We need a removable front for a circuit breaker's frame, to keep hands off its sprung drive and to carry a moulded operating panel. Places are mm from the centre/up from the truck's feet; depths run rearward.

The frame is 588 wide and its roof's top is at 499. Roof and sides begin at depth 6, the floor's lip at depth 4. M6 nuts sit in the lip at ±276/70. Each side has an M4 thread at depth 21, 399 up, with a plastic washer 12 across and 0.5 thick stuck round it.

The panel lies on the front, held from behind by six 2.5 mm screws at ±165, 97, 307 and 477 up. Through the cover go its two button wells, 39 mm round at ±70/282, and a 36 mm crank tube at 157/213.7. Its windows are 41 x 28 at 0/417 and 108/417, and 22 x 10 at 0/359.

It comes off for every greasing and must be earthed. Indoor use; 1,500 a year.

This is a guard that comes off for service, so it should be light and held by few screws. It is 1.5 mm DC01 sheet, laser-cut, with three bends and a powder coat. Four screws hold it: two in the floor's lip and one in each side. Toothed washers under the lower two bite through the paint and earth it.

The side flanges are 589 mm apart inside, 0.5 mm clear of the frame on each side, so they slide on without scraping its paint. The plastic washers fill this gap under the side screws, which therefore don't pull the flanges in. They reach back to depth 28, past the M4 screws at 21. The top flange laps 9 mm over the roof and closes the gap there. Its underside is at 499.5, 0.5 mm above the roof. Right on the roof, two powder coats of some 0.08 mm would lift the cover by 0.16 mm. The side holes, 4.5 mm for M4 and 4.34 mm once coated, give only 0.17 mm, so a flange bent 0.2 mm low would keep the side screws out. With the gap, 0.34 mm stays free between the coats, and such a flange still clears the roof by 0.14 mm. With its screws out the cover still hangs on the roof by this flange, and must be lifted a little as it comes off, or it scrapes the paint. It must be lifted as it goes on too, since it hangs 0.34 mm low and the screw holes give less. The side flanges stop 3 mm below the top, so that the bends don't meet in the corners.

The holes for wells and crank tube are 42 mm, at least 1.5 mm clear all round. The window openings are 2 mm larger each way than the panel's own windows, so the sheet's edge stays out of sight.

The part in build123d (millimetres):

```python
"""Front cover."""

from math import acos, atan2, cos, degrees, radians, sin, tan
from build123d import *

def polar(centre, radius, angle):
    return centre[0] + radius * cos(radians(angle)), centre[1] + radius * sin(radians(angle))


def heading(a, b):
    return degrees(atan2(b[1] - a[1], b[0] - a[0])) % 360


RIGHT = (1, 0, 0)
REAR = (0, 1, 0)
UP = (0, 0, 1)
SIDES = (-1, 1)
FRAME_X = 294
FRAME_TOP = 499
COVER_Y, COVER_T, COVER_BOTTOM, COVER_SIDE, COVER_TOP, COVER_GAP = 2.5, 1.5, 57, 28, 15, 0.5
COVER_X, COVER_BACK = FRAME_X + COVER_GAP + COVER_T, COVER_Y + COVER_T
COVER_SCREW, COVER_SIDE_SCREW = (276, 70), (21, 399)
PANEL_SCREWS = [(x, z) for x in (-165, 165) for z in (97, 307, 477)]
BUTTON_X = 70
BUTTON_Z = 282
CHARGE_FLAG_X, WINDOW_Z, COUNTER_Z = 108, 417, 359
WINDOWS = [((0, WINDOW_Z), 41, 28), ((CHARGE_FLAG_X, WINDOW_Z), 41, 28), ((0, COUNTER_Z), 22, 10)]
DRIVE = (52, 176.5)
WORM_X = 157
WORM_MODULE = 2
WORM_PITCH_D = 22.4
WORM_TEETH = 26
WORM_Z = DRIVE[1] + (WORM_PITCH_D + WORM_MODULE * WORM_TEETH) / 2


def outline(*corners):
    """A face through corners (u, v), or (u, v, radius) where they are rounded."""
    runs = []
    for before, corner, after in zip(corners[-1:] + corners[:-1], corners, corners[1:] + corners[:1]):
        at = Vector(corner[:2])
        if len(corner) < 3:
            runs.append([at])
            continue
        a, b = (Vector(before[:2]) - at).normalized(), (Vector(after[:2]) - at).normalized()
        half, radius = acos(a.dot(b)) / 2, corner[2]
        runs.append([at + a * (radius / tan(half)), at + (a + b).normalized() * (radius / sin(half) - radius), at + b * (radius / tan(half))])
    return contour(*runs)


def contour(*runs):
    """A face through runs of one point, or of three on an arc, with straight lines between them."""
    edges = []
    for run, following in zip(runs, runs[1:] + runs[:1]):
        if len(run) == 3:
            edges.append(Edge.make_three_point_arc(*run))
        if (Vector(run[-1]) - Vector(following[0])).length > 1e-6:
            edges.append(Edge.make_line(run[-1], following[0]))
    face = Face(Wire(edges))
    return face if face.normal_at().Z > 0 else -face


def disc(at, d):
    return Face(Wire.make_circle(d / 2, Plane(origin=(*at, 0))))


def rect(u0, v0, u1, v1, *radius):
    return outline(*[(u, v, *radius) for u, v in ((u0, v0), (u1, v0), (u1, v1), (u0, v1))])


def window(at, w, h, *radius):
    return rect(at[0] - w / 2, at[1] - h / 2, at[0] + w / 2, at[1] + h / 2, *radius)


def beside(line, t):
    """The line that runs t to the left of this one."""
    ways = [heading(a, b) for a, b in zip(line, line[1:])]
    turns = [0, *[(b - a + 180) % 360 - 180 for a, b in zip(ways, ways[1:])], 0]
    return [polar(p, t / cos(radians(turn / 2)), way + turn / 2 + 90) for p, way, turn in zip(line, ways[:1] + ways, turns)]


def folded(line, t, radius=None):
    """The section of a bent sheet that lies to the left of line; the inside radius is t unless given."""
    radius, other = radius or t, beside(line, t)
    lefts = [(heading(b, c) - heading(a, b)) % 360 < 180 for a, b, c in zip(line, line[1:], line[2:])]
    near = [(*p, radius + t * left) for p, left in zip(line[1:], lefts)]
    far = [(*p, radius + t * (not left)) for p, left in zip(other[1:], lefts)]
    return outline(line[0], *near, line[-1], other[-1], *far[::-1], other[0])


def pad(axis, faces, start, end, mode=Mode.ADD, draft=0):
    """Extrudes sketches in (y, z), (x, z) or (x, y) along X, Y or Z; with draft they narrow toward end."""
    plane = {"X": Plane.YZ.offset(start), "Y": Plane.XZ.offset(-start), "Z": Plane.XY.offset(start)}[axis]
    way = Vector({"X": RIGHT, "Y": REAR, "Z": UP}[axis]) * (1 if end > start else -1)
    placed = [plane * face for face in (faces if isinstance(faces, list) else [faces])]
    extrude([face if face.normal_at().dot(way) > 0 else -face for face in placed], abs(end - start), dir=way, taper=draft, mode=mode)


def pocket(axis, faces, start, end, draft=0):
    pad(axis, faces, start, end, Mode.SUBTRACT, draft)


def drill(axis, places, d, start, end):
    pocket(axis, [disc(at, d) for at in places], start, end)


BUTTONS = [(s * BUTTON_X, BUTTON_Z) for s in SIDES]

x, top, bend = COVER_X, FRAME_TOP + COVER_GAP + COVER_T, 2 * COVER_T  # the gap keeps the top flange's coat off the roof's
with BuildPart() as part:
    pad("Z", folded([(-x, COVER_SIDE), (-x, COVER_Y), (x, COVER_Y), (x, COVER_SIDE)], COVER_T), COVER_BOTTOM, top - bend)
    pad("X", folded([(COVER_TOP, top), (COVER_Y, top), (COVER_Y, COVER_BOTTOM)], COVER_T), -x + bend + 1, x - bend - 1)
    pocket("Y", [window(at, w + 2, h + 2, 2) for at, w, h in WINDOWS], COVER_Y, COVER_BACK)
    drill("Y", [*BUTTONS, (WORM_X, WORM_Z)], 42, COVER_Y, COVER_BACK)
    drill("Y", PANEL_SCREWS, 3, COVER_Y, COVER_BACK)
    drill("Y", [(s * COVER_SCREW[0], COVER_SCREW[1]) for s in SIDES], 6.6, COVER_Y, COVER_BACK)
    drill("X", [COVER_SIDE_SCREW], 4.5, -x, x)

result = part.part
```
